In a prosthetic knee's damper this rotary valve sets how freely oil leaves the cylinder while the leg straightens: open at 0°, shut at 90°, finely metered near shut. Heights are from the valve block's top face; angles run anticlockwise, seen from above, and places round the axis count from the cylinder's side, where the port comes in. A 7 mm bore crosses a 3.3 mm port at −13 mm, at up to 16 MPa, and ends in a low-pressure gallery at −30.5 mm. Above the block are a bracket at +7 mm with a 0.5 mm washer under it, a 2 mm stop pin 5.2 mm off the axis at 135° that reaches down to +4.5 mm, and a sliding coupling 6.27 mm wide and 2.5 mm thick. A ring magnet, 8 x 11 x 3 mm, sits just above the block, and a 5 x 1 mm O-ring seals the bore. The motor gives 0.02 N m. Build 1,500 a year.

With only 0.02 N m to turn it, the spool must not be pressed against its bore. A 1.8 mm cross hole at port height brings the port's pressure to the far side when the valve is shut, so the side forces balance.

Two flutes, 3 mm wide with a 2.8 mm web between them, lead oil from the port down to the gallery. They leave the port at 54°. From there to 85° a slit 0.4 mm wide, cut to a slanting depth, meters the rest.

The spool is turned from tempered 42CrMo4, milled, and ground to 6.985 mm, so little leaks past. A groove at the flutes' upper end drains what creeps upward, and the O-ring above it sees only gallery pressure.

On top, an 11.5 mm head over the magnet's 7.9 mm seat carries a 6.3 mm slot for the coupling and an arc 2.5 mm wide for the pin, which stops it about 3° beyond each end.

The model, in CadQuery:

```python
"""Extension spool. Heights are from the damper's lower pivot: the valve block's top face is at z = 58. The cylinder lies toward +X."""

import math

import cadquery as cq

PORT_ZS = (36.5, 45)
SPOOL_D, SPOOL_PLAY, SPOOL_LAND, SPOOL_SLOT = 7, 0.015, 4.5, (6.3, 2.5)
SPOOL_GROOVE, SPOOL_GROOVE_D, SPOOL_GROOVE_W = 53, 5.25, 1.4  # a turning O-ring, squeezed by a tenth
SPOOL_COLLAR = 58.4
SPOOL_HEAD = 61.4
SPOOL_TOP = 64.5
SPOOL_HEAD_D = 11.5
FLUTE_W, FLUTE_WEB, DRAIN_RISE, BALANCE_D = 3, 2.8, 4.2, 1.8
METER_W, METER_FLOOR, METER_TURN = 0.4, 2.6, -15
VALVE_TRAVEL = 90
STOP_R = 5.2
STOP_ANGLE = 135
STOP_TRACK_W = 2.5
RING_MAGNET = (8, 11, 3)
SIDES = (-1, 1)


def groove(d, z, width, depth):
    """A groove round a diameter d, with its middle at z."""
    return cq.Workplane("XY", origin=(0, 0, z - width / 2)).circle(d / 2 + 1).circle(d / 2 - depth).extrude(width)


def polar(radius, angle):
    """The point (x, y) at a radius and an angle in degrees."""
    return radius * math.cos(math.radians(angle)), radius * math.sin(math.radians(angle))


port = PORT_ZS[1]

r, collar, head, end = (SPOOL_D - SPOOL_PLAY) / 2, (RING_MAGNET[0] - 0.1) / 2, SPOOL_HEAD_D / 2, port - SPOOL_LAND
spool = (
    cq.Workplane("XZ")
    .polyline([(0, end), (r - 0.4, end), (r, end + 0.4), (r, SPOOL_COLLAR), (collar, SPOOL_COLLAR), (collar, SPOOL_HEAD), (head, SPOOL_HEAD),
               (head, SPOOL_TOP - 0.3), (head - 0.3, SPOOL_TOP), (0, SPOOL_TOP)])
    .close()
    .revolve(360, (0, 0, 0), (0, 1, 0))
)
spool = spool.cut(groove(SPOOL_D, SPOOL_GROOVE, SPOOL_GROOVE_W, (SPOOL_D - SPOOL_GROOVE_D) / 2))
for z in (port + DRAIN_RISE, SPOOL_COLLAR - 0.5):
    spool = spool.cut(groove(SPOOL_D, z, 1, 0.4))

flutes = (
    cq.Workplane("XY", origin=(0, 0, end))
    .pushPoints([(side * (FLUTE_WEB + SPOOL_D) / 2, 0) for side in SIDES])
    .slot2D(SPOOL_D, FLUTE_W)
    .extrude(SPOOL_LAND + DRAIN_RISE)
)
meter = (
    cq.Workplane("XY", origin=(METER_FLOOR + 1, 0, port))
    .box(2, SPOOL_D, METER_W)
    .rotate((0, 0, 0), (0, 0, 1), METER_TURN)
)
balance = cq.Workplane("XZ", origin=(0, 0, port)).circle(BALANCE_D / 2).extrude(SPOOL_D, both=True)
spool = spool.cut(flutes).cut(meter).cut(balance)

# for the coupling
top = cq.Workplane("XY", origin=(0, 0, SPOOL_TOP))
coupling = top.rect(SPOOL_SLOT[0], SPOOL_HEAD_D + 1).extrude(-SPOOL_SLOT[1])

# for the stop pin
inner, outer = STOP_R - STOP_TRACK_W / 2, STOP_R + STOP_TRACK_W / 2
start = STOP_ANGLE - VALVE_TRAVEL
track = (
    top.moveTo(*polar(inner, start))
    .threePointArc(polar(inner, start + VALVE_TRAVEL / 2), polar(inner, STOP_ANGLE))
    .tangentArcPoint(polar(outer, STOP_ANGLE), relative=False)
    .threePointArc(polar(outer, start + VALVE_TRAVEL / 2), polar(outer, start))
    .tangentArcPoint(polar(inner, start), relative=False)
    .close()
    .extrude(-SPOOL_SLOT[1])
)
spool = spool.cut(coupling).cut(track)

result = spool
```
